- Core of a drone's outrunner motor: it carries the wound stator and both shaft bearings, and stands on the pod's deck.
- Datum: the deck's top face, on the rotor axis.
- Deck: a 32 mm centring bore, and four M4 screws from below on a 42 mm circle.
- Stator: 50 mm bore, 20 mm long, from 10 to 30 mm up. It is bonded.
- Bearings: two 6001 (12 × 28 × 8), at 3 to 11 mm and 27 to 35 mm up. A wave washer under the upper outer ring, 27.6 mm across, pushes it up with 40 N when squeezed to 1.4 mm.
- Loads: 225 N of thrust upward, entering at the lower bearing; 10 N m of tilting; 11 N m of torque at peak.
- The stator runs hot. Air with dust and rain passes through.
- Room: 31 mm radius inside the upper winding.
- Yearly need: 3,000.

Everything here is round and concentric, so I turn it from 6061 bar, which also leads the stator's heat down to the deck.

The lower bearing enters from below and meets a shoulder above it. Thrust therefore presses its outer ring onto metal and doesn't pull it out of its seat. That seat is a light press, with retaining compound for when the hub is hot. The upper seat is 28.01 mm, so its ring can slide and the wave washer can preload both bearings. With 24 mm between them, 10 N m of tilt loads each with about 420 N.

A 54 mm flange, 10 mm thick, takes the four M4 threads and gives the stator a shoulder. Above it the 49.94 mm seat leaves a thin bond line. At 11 N m the bond sees only 11 / (0.025 × π × 0.050 × 0.020) = 0.14 MPa.

Eight 8 mm holes between the threads save weight. They are blind and stop 4 mm below the top of the stator seat.

CAD program (CadQuery, mm):

```python
"""Stator hub. Z is the rotor axis, upward; the deck's top face, the brief's datum, lies at z = 13."""

import cadquery as cq

PITCH = {3: 0.5, 4: 0.7, 5: 0.8, 6: 1, 8: 0.75}
DECK = (9, 13)
MOTOR_SCREWS = [(x * 14.85, y * 14.85) for x in (-1, 1) for y in (-1, 1)]  # 42 mm circle
SPIGOT_D = 32
STATOR_BORE = 50
STACK = (23, 43)
BEARING_Z = (16, 40)
BEARING_D = 28
BEARING_W = 8
WAVE_GAP = 1.4

SEAT_PRESS = 0.016  # N7 seats; retaining compound holds the motor's lower ring when its hub is hot
SEAT_PLAY = 0.01  # the upper ring slides in a greased H7 seat
HUB_TOP, WAVE_SEAT = BEARING_Z[1] + BEARING_W, BEARING_Z[1] - WAVE_GAP
SEAT_R, SLIDE_R = (BEARING_D - SEAT_PRESS) / 2, (BEARING_D + SEAT_PLAY) / 2
STATOR_HUB_OUT = [(SPIGOT_D / 2 - 0.52, 10), (SPIGOT_D / 2 - 0.02, 10.5), (SPIGOT_D / 2 - 0.02, DECK[1]), (27, DECK[1]), (27, STACK[0]),
                  (STATOR_BORE / 2 - 0.03, STACK[0]), (STATOR_BORE / 2 - 0.03, STACK[1] - 0.5), (STATOR_BORE / 2 - 0.53, STACK[1]), (18, STACK[1]), (18, HUB_TOP)]
STATOR_HUB_IN = [(SLIDE_R + 0.4, HUB_TOP), (SLIDE_R, HUB_TOP - 0.4), (SLIDE_R, WAVE_SEAT), (12, WAVE_SEAT), (12, BEARING_Z[0] + BEARING_W),
                 (SEAT_R, BEARING_Z[0] + BEARING_W), (SEAT_R, 10.4), (SEAT_R + 0.4, 10)]
THREAD_D, THREAD_DEPTH = 4, 9.5  # threads are plain, at their major diameter
TAP_DRILL_D = round(THREAD_D - PITCH[THREAD_D], 1)
TAP_DRILL_DEPTH = THREAD_DEPTH + 3 * PITCH[THREAD_D] + 1

hub = (
    cq.Workplane("XZ")
    .polyline(STATOR_HUB_OUT + STATOR_HUB_IN)
    .close()
    .revolve(360, (0, 0, 0), (0, 1, 0))
)

# All holes go up from the deck's top face
hub = (
    hub.copyWorkplane(cq.Workplane("XY", origin=(0, 0, DECK[1])))
    .pushPoints(MOTOR_SCREWS)
    .circle(TAP_DRILL_D / 2)
    .cutBlind(TAP_DRILL_DEPTH)
    .pushPoints(MOTOR_SCREWS)
    .circle(THREAD_D / 2)
    .cutBlind(THREAD_DEPTH)
)

for aside in (-15, 15):  # these save weight
    hub = hub.polarArray(20, aside, 360, 4).circle(8 / 2).cutBlind(26)

result = hub
```
